Right half of a webcam's 57 mm ball head; three a year. Datum: ball centre, x along the lens, z up. Angles are above the lens axis.

- The left half meets it at y = 0. Round its screw hole at x = -8 mm stands a spigot, 4.3 mm across and 0.9 mm long. One 2.2 x 9.5 mm screw comes from the right.
- An 8 mm ball stud with a 4 mm stem is centred at z = -29.5 mm. The head swings 25 degrees on it, held by a 7.5 x 1.5 mm O-ring squeezed 20%. Under it lies a cup, hollowed 14.9 mm across about the same centre, with its rim 3.4 mm below that centre.
- Circuit board: 33 mm square, from x = 9 to 10.6 mm, with edge notches at z = ±9 mm.
- Focus ring: neck 21.4 mm, flange 24.8 mm from x = 23 to 24.2 mm. Its lug, 10 degrees wide and upright at rest, must stop after 80 degrees.
- Openings: 4 mm peg at 80 degrees, 5 mm cable groove at 194, microphone at -42.

One screw has to close the head, hold the board and set the joint's friction, so everything is trapped between the halves. The shell is 1.8 mm thick, with a post for the screw. The head seats 3 mm from the joint plane, and a 4.5 mm recess takes the left half's spigot.

The neck holds half the ball's socket, 8.2 mm across, with a groove 10.4 mm across for the O-ring. That leaves (10.4 - 8) / 2 = 1.2 mm for a 1.5 mm ring, which is the 20% asked for. A cone in the neck lets the stem swing 26 degrees. The neck ends in a 14.5 mm ball that turns in the cup.

Two slotted ribs hold the board's edge. The snout's 22 mm opening traps the ring's flange, and a rib at the side stops its lug. A scoop surrounds the microphone's hole, and a shallow dimple marks the side.

It is printed in PA12, lying on its joint, and painted with the seats masked.

The model, in build123d:

```python
"""Right shell."""

import math
from functools import cache
from build123d import *

PLAY = 0.2  # where a piece only locates another
LEAD_IN = 0.3
DRAFT = 0.6
SCREW_PILOT, SCREW_CLEAR, SCREW_SEAT = 1.75, 2.5, 4.6  # for 2.2 tapping screws


def polar(radius, angle, start=(0, 0)):
    return start[0] + radius * math.cos(math.radians(angle)), start[1] + radius * math.sin(math.radians(angle))


BOARD = 1.6
BALL_R, BALL_WALL, NECK_D = 28.5, 1.8, 14.5
SNOUT_R, SNOUT_X, SNOUT_BORE = 15, 26.4, 11
CAP_WAY = 80
CORD_WAY, MIC_WAY, HEAD_SCREW_X = 194, -42, -8
DIMPLE_R, DIMPLE_DEEP = 16, 0.9
SCOOP_R, SCOOP_DEEP = 8, 0.7  # round the microphone's opening
CAMERA_BOARD_X = 9
CAMERA_BOARD_SIZE = 33
CAMERA_RIBS_Z = (-9, 9)
RING_FLANGE = (12.4, 23, 24.2)
FOCUS_SWING = 80
FOCUS_STOP = (10.9, 21.2, 22.6)
JOINT_D = 8
JOINT_DROP = 29.5
JOINT_SWING = 26
STEM_D = 4
O_RING_GROOVE = (10.4, 2)
CUT, KEEP = Mode.SUBTRACT, Mode.INTERSECT
SIDE = Plane.XZ  # sketch x, z; its offsets run along -y
END = Plane.YZ  # sketch y, z; its offsets run along +x


def pad(sketch, start, end, draft=0, on=Plane.XY, mode=Mode.ADD):
    """Extrudes a sketch from start to end along the plane's normal. It narrows on the way by the draft."""
    way = on.z_dir * math.copysign(1, end - start)
    for face in (on.offset(start) * sketch).faces():
        face = face if face.normal_at().dot(way) > 0 else -face
        extrude(face, abs(end - start), dir=way, taper=draft, mode=mode)


def rectangle(x0, x1, y0, y1, radius=0):
    with BuildSketch() as sketch:
        with Locations(((x0 + x1) / 2, (y0 + y1) / 2)):
            RectangleRounded(abs(x1 - x0), abs(y1 - y0), radius) if radius else Rectangle(abs(x1 - x0), abs(y1 - y0))
    return sketch.sketch


def outline(points, radius=0):
    with BuildSketch() as sketch:
        with BuildLine():
            Polyline(*points, close=True)
        make_face()
        if radius:
            fillet(sketch.vertices(), radius)
    return sketch.sketch


def block(x0, x1, y0, y1, start, end, draft=0, radius=0, on=Plane.XY, mode=Mode.ADD):
    pad(rectangle(x0, x1, y0, y1, radius), start, end, draft, on, mode)


def turned(profile, points=((0, 0),), on=Plane.XY, mode=Mode.ADD):
    """Revolves a profile of (radius, height) about the plane's normal, once at each point."""
    with BuildPart() as round_piece:
        revolve(Plane.XZ * outline(profile), Axis.Z)
    with Locations(*[on.location * Pos(*point) for point in points]):
        add(round_piece.part, mode=mode)


def pegs(points, d, start, end, draft=0, tip=0, on=Plane.XY, mode=Mode.ADD):
    """Round pegs or holes from start to end, with a draft and a chamfer at the tip."""
    r, back = d / 2 - abs(end - start) * math.tan(math.radians(draft)), math.copysign(tip, end - start)
    turned([(0, start), (d / 2, start), *([(r, end - back), (r - tip, end)] if tip else [(r, end)]), (0, end)], points, on, mode)


def seats(points, d, start, end, lead=LEAD_IN, draft=0, on=Plane.XY):
    """Holes with a lead-in chamfer at their mouth."""
    r, deep = d / 2 - abs(end - start) * math.tan(math.radians(draft)), math.copysign(lead, end - start)
    turned([(0, start), (d / 2 + lead, start), (d / 2, start + deep), (r, end), (0, end)], points, on, CUT)


HEAD_HOLES = [(CAP_WAY, 4.1), (CORD_WAY, 5), (MIC_WAY, 3.6)]


def toward(angle):
    """The plane whose normal points from the head's centre at that angle above the lens axis."""
    way = polar(1, angle)
    return Plane((0, 0, 0), x_dir=(0, 1, 0), z_dir=(way[0], 0, way[1]))


def head_hull(way, less=0):
    """The ball with its snout, about x."""
    r = BALL_R - less
    root, lip = polar(r, 38), (SNOUT_X - less, SNOUT_R - less)
    with BuildPart() as hull:
        with BuildSketch(Plane.XY.rotated((90 + 90 * way, 0, 0))):
            with BuildLine():
                ThreePointArc((-r, 0), (0, r), root)
                Polyline(root, lip, (lip[0] + 0.5, 0), (-r, 0))
            make_face()
        revolve(axis=Axis.X)
    return hull.part


def stem_room(deep=NECK_D):
    """The cone in the neck that lets the stud's stem swing, and stops it."""
    top = STEM_D / 2 / math.cos(math.radians(JOINT_SWING))
    return [(0, -JOINT_DROP), (top, -JOINT_DROP), (top + deep * math.tan(math.radians(JOINT_SWING)), -JOINT_DROP - deep), (0, -JOINT_DROP - deep)]


def focus_stop(middle, outer):
    """A stop of the focus ring seen along the lens, out to that radius. The ring's lug and the shells' ribs are equally wide, and leave it its swing."""
    half = (90 - FOCUS_SWING) / 2
    return outline([polar(r, middle + way * half) for r, way in ((FOCUS_STOP[0], -1), (outer, -1), (outer, 1), (FOCUS_STOP[0], 1))])


def head_shell(way):
    """The right (-1) or left (1) half: a post for the screw, ribs for the board, a stop for the focus ring and half the neck's socket."""
    with BuildPart() as room:
        add(head_hull(way, BALL_WALL))
        pegs([(HEAD_SCREW_X, 0)], 7.2 if way < 0 else 6, 0, -way * BALL_R, -DRAFT, on=SIDE, mode=CUT)
        for z in CAMERA_RIBS_Z:
            block(CAMERA_BOARD_X - 2.5, CAMERA_BOARD_X + BOARD + 2.5, z - 0.6, z + 0.6, -way * (CAMERA_BOARD_SIZE / 2 - 3.5), -way * BALL_R, -DRAFT, on=SIDE, mode=CUT)
            block(CAMERA_BOARD_X - PLAY / 2, CAMERA_BOARD_X + BOARD + PLAY / 2, z - 1, z + 1, -way * (CAMERA_BOARD_SIZE / 2 - 4), -way * (CAMERA_BOARD_SIZE / 2 - 1), on=SIDE)
        pad(focus_stop(90 - 90 * way, BALL_R), *FOCUS_STOP[1:], on=END, mode=CUT)
    with BuildPart() as shell:
        add(head_hull(way))
        with BuildSketch(Plane.XZ):  # the neck ends in a ball about the joint
            with BuildLine():
                Polyline((0, -JOINT_DROP - NECK_D / 2), (0, 4 - BALL_R), (NECK_D / 2, 4 - BALL_R), (NECK_D / 2, -JOINT_DROP))
                RadiusArc((NECK_D / 2, -JOINT_DROP), (0, -JOINT_DROP - NECK_D / 2), NECK_D / 2)
            make_face()
        revolve(axis=Axis.Z)
        add(room.part, mode=CUT)
        with BuildSketch(Plane.XZ):  # the ball's socket, with the friction ring's groove
            with Locations((0, -JOINT_DROP)):
                Circle((JOINT_D + PLAY) / 2)
                Rectangle(*O_RING_GROOVE)
            split(bisect_by=Plane.YZ)
        revolve(axis=Axis.Z, mode=CUT)
        turned(stem_room(), mode=CUT)
        pegs([(0, 0)], 2 * SNOUT_BORE, RING_FLANGE[1], SNOUT_X + 1, on=END, mode=CUT)
        for angle, d in HEAD_HOLES:
            pegs([(0, 0)], d, BALL_R - 4, BALL_R + 3, on=toward(angle), mode=CUT)
        pegs([polar(BALL_R + SCOOP_R - SCOOP_DEEP, MIC_WAY - 3)], 2 * SCOOP_R, 0, -way * SNOUT_R, -1, on=SIDE, mode=CUT)
        with Locations((0, way * (BALL_R + DIMPLE_R - DIMPLE_DEEP), 0)):
            Sphere(DIMPLE_R, mode=CUT)
        block(-2 * BALL_R, 2 * BALL_R, 0, way * 2 * BALL_R, -2 * BALL_R, 2 * BALL_R, mode=KEEP)
        post = [(HEAD_SCREW_X, 0)]
        if way < 0:
            pegs(post, SCREW_SEAT, 3, BALL_R, -0.5, on=SIDE, mode=CUT)
            pegs(post, SCREW_CLEAR, 0, 3, on=SIDE, mode=CUT)
            seats(post, 4.5, 0, 1.1, lead=0.2, on=SIDE)
        else:
            pegs(post, 4.5 - PLAY, 0, 0.9, on=SIDE)
            seats(post, SCREW_PILOT, 0.9, -8.5, lead=0.2, draft=DRAFT, on=SIDE)
            pegs(post, 3.4, -10, -BALL_R, -DRAFT, on=SIDE, mode=CUT)
    return shell.part


@cache
def make_right_shell():
    return head_shell(-1)


result = make_right_shell()
```
